This beam carries the wheels inside one rubber track of a slope mower and may bear 2.9 kN on a muddy 45 degree cross slope. From the front idler's axis, with y rearward and z up, the rear idler is at y 1,016 and three rollers of 124 mm diameter are at y 222, 470 and 718, z −36; every wheel set measures 120 mm across its end faces and takes an M12 screw at each end, and the 196 mm idlers, with 60 mm wide track lugs round them, must shift 40 mm inward and 18 mm (front) or 10 mm (rear) outward on guides 19.6 mm across. A 20 mm frame tube lies along the inner side with its top at z 61, where the beam also meets 24 × 4 mm tabs at y 160, 488 and 820, 24 × 8 mm tabs at y 322 and 694, and a moving 34 × 8 mm tensioner tongue, which comes up from a bend of 10 mm inside radius, 0.5 mm under the top plate, to a far face 248 mm inward of each idler; 400 are needed a year.

Both ends of every axle need support, so the beam is a channel of 4 mm S235, laser cut and folded, 120 mm wide inside. The wheel sets are just as wide, so it may be folded up to 0.3 mm over, never under; the axle screws draw it shut. It is open below: the wheels go in from there, and mud can drop out. On the cross slope 2.0 kN of the load acts sideways. Even if one roller takes it all, 97 mm below the top, some 230 mm of each wall bends at about 160 MPa.

The idlers stand higher than the beam's top. Windows 76 mm wide let them through, with 8 mm beside the track's lugs. Their screws run in slots 20 mm high. The rollers don't move, so they have plain 12.5 mm holes.

Slots 35 mm wide let the tensioner tongues travel. The narrow slots for tabs set the gussets and adjuster lugs in place for welding. The ends are rounded to follow the track round the idlers.

CAD program (build123d, mm):

```python
"""Track beam. A channel, open below, with z = 0 on its top and y = 0 at the front idler."""

from build123d import *

T_FRAME = 4
T_TONGUE = 8
TAB, TAB_PLAY = 24, 0.2  # welded plates are located by tabs in slots
BAND_T = 14
LUG_H = 21
WHEEL_R, ROLLER_R = 98, 62
BAND_Z = LUG_H + BAND_T
IDLER_Z, ROLLER_Z = BAND_Z + WHEEL_R, BAND_Z + ROLLER_R
WHEELBASE, ROLLER_Y = 1016, (222, 470, 718)
BEAM_HALF, BEAM_Z, BEAM_LOW = 64, 194, 82
GUSSET_Y = (160, 488, 820)
SLOT_H = 20
TAKE_UP = 40
STRETCH = 18
TONGUE_W = 34
TONGUE_AT = 248
LUG_AT = 318
TONGUE_BEND = 10
TONGUE_SLOT = (TONGUE_AT - T_TONGUE - TONGUE_BEND - STRETCH, TONGUE_AT + TAKE_UP - 0.8)  # at the beam's top the tongue's bend still holds its far face back by 0.86


def outline(*corners):
    """A face through corners (x, y), or (x, y, radius) where one is rounded."""
    with BuildSketch() as face:
        Polygon(*[c[:2] for c in corners], align=None)
        for corner in corners:
            if len(corner) > 2:
                fillet(face.vertices().sort_by_distance(corner[:2])[0], corner[2])
    return face.sketch


def folded(points, t, r=None):
    """The section of a folded sheet: points trace one face, and the metal lies to their left."""
    r, points = r or t, [Vector(*p) for p in points]
    ways = [(b - a).normalized() for a, b in zip(points, points[1:])]
    near, far = [], []
    for point, a, b in zip(points, [ways[0], *ways], [*ways, ways[-1]]):
        across = point + Vector(0, 0, 1).cross(a + b) * (t / (1 + a.dot(b)))
        turn = a.cross(b).Z
        radii = ((), ()) if abs(turn) < 1e-9 else ((r + t,), (r,)) if turn > 0 else ((r,), (r + t,))
        near.append((point.X, point.Y, *radii[0]))
        far.append((across.X, across.Y, *radii[1]))
    return outline(*near, *reversed(far))


def slots(tab, places, depth, plane=Plane.XY):
    """Slots for tabs of a length and a width, from plane along its normal."""
    with BuildSketch(plane) as face, Locations(*places):
        Rectangle(tab[0] + TAB_PLAY, tab[1] + TAB_PLAY)
    extrude(face.sketch, depth, mode=Mode.SUBTRACT)


low, axle, top = BEAM_LOW - BEAM_Z, IDLER_Z - BEAM_Z, (-40, WHEELBASE + 4)
with BuildPart() as p:
    extrude(Plane.XZ.offset(100) * folded([(BEAM_HALF, low), (BEAM_HALF, 0), (-BEAM_HALF, 0), (-BEAM_HALF, low)], T_FRAME), -1200)
    extrude(Plane.YZ * outline(
        (top[0], 5), (top[0], -10), (-78, -10, 36), (-78, axle - 4, 10), (top[0], low, 5), (top[1], low, 20), (1046, low + 12, 30),
        (1066, axle - 7, 40), (1066, -10, 42), (top[1], -10), (top[1], 5)), BEAM_HALF + 1, both=True, mode=Mode.INTERSECT)
    with BuildSketch(Plane.YZ):
        for a, b in ((-44, TAKE_UP + 2), (WHEELBASE - 80, WHEELBASE + 12)):
            with Locations(((a + b) / 2, axle)):
                SlotCenterToCenter(b - a, SLOT_H)
        with Locations(*[(y, ROLLER_Z - BEAM_Z) for y in ROLLER_Y]):
            Circle(6.25)
    extrude(amount=BEAM_HALF, both=True, mode=Mode.SUBTRACT)
    with BuildSketch():
        with Locations((0, 0), (0, WHEELBASE)):
            RectangleRounded(76, 250, 8)
        with Locations((0, sum(TONGUE_SLOT) / 2), (0, WHEELBASE - sum(TONGUE_SLOT) / 2)):
            Rectangle(TONGUE_W + 1, TONGUE_SLOT[1] - TONGUE_SLOT[0])
    extrude(amount=-T_FRAME, mode=Mode.SUBTRACT)
    slots((TAB, T_FRAME), [(0, y) for y in GUSSET_Y], -T_FRAME)
    slots((TAB, T_TONGUE), [(0, LUG_AT + T_TONGUE / 2), (0, WHEELBASE - LUG_AT - T_TONGUE / 2)], -T_FRAME)

result = p.part
```
